Two crossing shafts with mitre gears turn the tool of a robot's wrist. Each runs in one of these carriers, one in the fork and one in the swinging hand. Depths are in mm from the carrier's outer face.

- Casting: a recess at least 50.2 mm across and 4 deep, then a 33 mm bore. Four M3 threads on a 41 mm circle.
- Shaft: ball bearings 8 x 16 x 5 at 0 to 5 and 22 to 27, and a seal 10 x 18 x 4 at 29.5 to 33.5. The gear begins at 35.
- The inner bearing takes gear thrust both ways. The outer one must be free to slide by 1 mm.
- In the fork, the hand also swings on the carrier: a 30 mm bearing bore at 21.5 to 28.5, and a lip seal for 30 mm at 14 to 21, both slid on from the gear's end. Radial load 750 N.
- Grease inside; 800 a year.

Both places get the same piece, so one turning job serves 800 a year. It is turned from C45 and blackened. Steel suits the outside, where a seal runs.

A 50 mm rim fills the recess and takes four countersunk M3. Below it, a 33 mm pilot centres the piece. From 13 mm inward the nose is 29.98 mm, so the hand's bearing slides on it. A cone at its tip opens the seal's lip.

Inside, the inner bearing is a light press fit. It sits between a shoulder and a snap ring in a 1.25 mm groove, which hold it both ways. The outer bearing has a 16.02 mm bore, 6 mm deep for its 5 mm width, so it slides and the shaft isn't strained between the two.

The 750 N acts 12 mm from the nose's root. That is 9,000 N mm on a 30 mm tube with a 14 mm bore, or under 4 MPa.

CAD program (build123d, mm):

```python
"""Bevel cartridge. z counts from where the two shafts' axes cross: the outer face lies at z = 55, the gear's end at z = 21.5, so a depth is 55 - z."""

import math
from collections import namedtuple
from build123d import *

WORLD = Location()
PITCH = {3: 0.5, 4: 0.7, 5: 0.8, 6: 1, 8: 1.25, 10: 1.5, 12: 1.75}
CLEAR = {3: 3.4, 4: 4.5, 5: 5.5, 6: 6.6, 8: 9, 12: 13, 16: 18}
SUNK_HEAD = 2.24  # ISO 10642: head across, in diameters
STOCK = 3
LEAD_IN = 0.5
DRILL_POINT = 140
PLAY = 0.04
LIGHT_PRESS = 0.01
Holes = namedtuple("Holes", "face points d depth kind fine", defaults=["through", None])  # through, sunk, blind, ream, tap, tap through, spot; a fine thread's pitch
Bore = namedtuple("Bore", "face steps")  # steps: (diameter, depth), the widest first
Groove = namedtuple("Groove", "face inner outer width")  # a ring that is cleared from the face up to width
Flat = namedtuple("Flat", "face centre size radius height", defaults=[10, 2 * STOCK])  # cleared from the face up to height


def facing(way, x=0, y=0, z=0):
    """The plane through (x, y, z) that looks along "+X", "-Y" and so on."""
    normal = [0, 0, 0]
    normal["XYZ".index(way[1])] = int(way[0] + "1")
    return Plane((x, y, z), x_dir=(0, 1, 0) if way[1] == "X" else (1, 0, 0), z_dir=normal)


def polar(radius, angle, x=0, y=0):
    return (x + radius * math.cos(math.radians(angle)), y + radius * math.sin(math.radians(angle)))


def circle_of(count, across, start=0):
    return [polar(across / 2, start + 360 * k / count) for k in range(count)]


B_688 = (8, 16, 5)
B_6806 = (30, 42, 7)
SEAL_LEAD = (0.7, 1.2)
FLOAT = 1  # one bearing locates the shaft; the outer ring of the other slides, with this much room
BELT_FLOOR = 55
PLATE_FLOOR = 51
CARTRIDGE_D, CARTRIDGE_RIM, CARTRIDGE_FROM, CARTRIDGE_SCREWS = 33, 50, 21.5, circle_of(4, 41, 45)
SHAFT_SEAL = (10, 18, 4)
SNAP_RING = (13.6, 16.8, 1.2)
SNAP_GROOVE = 1.25
BEVEL_BEARING = CARTRIDGE_FROM + SHAFT_SEAL[2] + 2 * SNAP_GROOVE
SWING_FAR = 41
CARTRIDGE_HOLES = Holes(facing("+Z", z=BELT_FLOOR), CARTRIDGE_SCREWS, 3, BELT_FLOOR - PLATE_FLOOR, "sunk")
CARTRIDGE_GROOVE = Groove(facing("-Z", z=BEVEL_BEARING), 0, SNAP_RING[1], SNAP_GROOVE)


def outline(points, plane=Plane.XY):
    """A sketch through corners (x, y) or (x, y, radius)."""
    with BuildSketch(plane) as sketch:
        Polygon(*[p[:2] for p in points], align=None)
        for x, y, radius in (p for p in points if len(p) == 3):
            fillet(sketch.vertices().sort_by_distance((x, y, 0))[0], radius)
    return sketch.sketch


def pad(plane, centre, size, radius):
    """A sketch of a rectangle with round corners: a slot or a circle at the largest radius."""
    with BuildSketch(plane) as sketch, Locations(centre):
        if 2 * radius >= max(size):
            Circle(radius)
        elif 2 * radius >= min(size):
            SlotOverall(max(size), min(size), rotation=90 * (size[1] > size[0]))
        else:
            RectangleRounded(*size, radius)
    return sketch.sketch


def turned(profile, plane=Plane.XY, mode=Mode.ADD):
    """Revolves corners (radius, height) or (radius, height, fillet) about the plane's Z."""
    section = Plane(plane.origin, x_dir=plane.x_dir, z_dir=-plane.y_dir)
    return revolve(outline(profile, section), Axis(plane.origin, plane.z_dir), mode=mode)


def ring(bore, outside, low, high):
    """The profile of a plain ring or disc."""
    return [(bore / 2, low), (outside / 2, low), (outside / 2, high), (bore / 2, high)]


def tap_drill(feature):
    """Diameter and full depth of the hole that is drilled for a tap or a reamer."""
    if feature.kind == "ream":
        return feature.d - 0.2, feature.depth + 1
    pitch = feature.fine or PITCH[feature.d]
    return feature.d - pitch, feature.depth + 2 * pitch


def hole_profile(feature):
    r, depth = feature.d / 2, feature.depth
    if feature.kind == "spot":
        return ring(0, feature.d, 0, depth)
    if feature.kind == "sunk":
        head, shank = SUNK_HEAD * r + 0.1, CLEAR[feature.d] / 2
        return [(0, 0), (head, 0), (shank, shank - head), (shank, -depth), (0, -depth)]
    if feature.kind in ("tap", "ream"):
        core, full = tap_drill(feature)
        return [(0, 0), (r, 0), (r, -depth), (core / 2, -depth), (core / 2, -full), (0, -full - core / 2 / math.tan(math.radians(DRILL_POINT / 2)))]
    return ring(0, feature.d, -depth, 0)


def lead_ins(bore):
    """The mouth of a bore has a lead-in, and so has each step that leaves room for the chamfer mill."""
    return [True, *[wide - narrow > 20 for (wide, _), (narrow, _) in zip(bore.steps, bore.steps[1:])]]


def bore_profile(feature):
    points, top = [(0, 0)], 0
    for (d, depth), led in zip(feature.steps, lead_ins(feature)):
        points += [(d / 2 + LEAD_IN, -top), (d / 2, -top - LEAD_IN)] if led else [(d / 2, -top)]
        points.append((d / 2, -depth))
        top = depth
    return points + [(0, -top)]


def machine(*features):
    """Cuts flats, bores, grooves and holes from the part that is being built."""
    for feature in features:
        if isinstance(feature, Flat):
            extrude(pad(*feature[:4]), feature.height, dir=feature.face.z_dir, mode=Mode.SUBTRACT)
        elif isinstance(feature, Bore):
            turned(bore_profile(feature), feature.face, Mode.SUBTRACT)
        elif isinstance(feature, Groove):
            turned(ring(feature.inner, feature.outer, 0, feature.width), feature.face, Mode.SUBTRACT)
        else:
            cutter = turned(hole_profile(feature), mode=Mode.PRIVATE)
            add([place * cutter for place in seats(feature)], mode=Mode.SUBTRACT)


def seats(holes, above=0, frame=WORLD):
    """The place of each hole, or of a screw's head that bears so far above it."""
    return [frame * holes.face.location * Pos(x, y, above) for x, y in holes.points]


def cartridge_profile():
    """The bearing behind the gear locates the shaft, between a shoulder and a snap ring; the outer ring of the other one slides."""
    r, seat, slide, lip = (CARTRIDGE_D - PLAY) / 2, (B_688[1] - LIGHT_PRESS) / 2, (B_688[1] + PLAY / 2) / 2, SHAFT_SEAL[1] / 2
    nose, step, room = (B_6806[0] - PLAY / 2) / 2, SWING_FAR + FLOAT, BELT_FLOOR - B_688[2] - FLOAT
    outside = [*seal_lead(nose, CARTRIDGE_FROM), (nose, step), *lead(r, step, -1), (r, PLATE_FLOOR), (CARTRIDGE_RIM / 2, PLATE_FLOOR), *lead(CARTRIDGE_RIM / 2, BELT_FLOOR)]
    inside = [*lead(lip, CARTRIDGE_FROM, -1, 1), (lip, CARTRIDGE_FROM + SHAFT_SEAL[2]), (seat, CARTRIDGE_FROM + SHAFT_SEAL[2]), (seat, BEVEL_BEARING + B_688[2]),
              (seat - 1, BEVEL_BEARING + B_688[2]), (seat - 1, room), (slide, room), *lead(slide, BELT_FLOOR, 1, 1)]
    return outside, inside


def lead(r, z, end=1, side=-1):
    """Two corners of a lead-in at the upper (1) or lower (-1) end of a shaft (side -1) or a bore (side 1)."""
    return [(r, z - end * LEAD_IN), (r + side * LEAD_IN, z)][::end]


def seal_lead(r, z):
    """Two corners of the cone at the lower end of a seal's track."""
    return [(r - SEAL_LEAD[0], z), (r, z + SEAL_LEAD[1])]


def lathe(profile):
    """Revolves an outside and an inside line, both given with rising z."""
    outside, inside = profile
    return turned(outside + inside[::-1])


with BuildPart() as cartridge:
    lathe(cartridge_profile())
    machine(CARTRIDGE_GROOVE, CARTRIDGE_HOLES)

result = cartridge.part
```
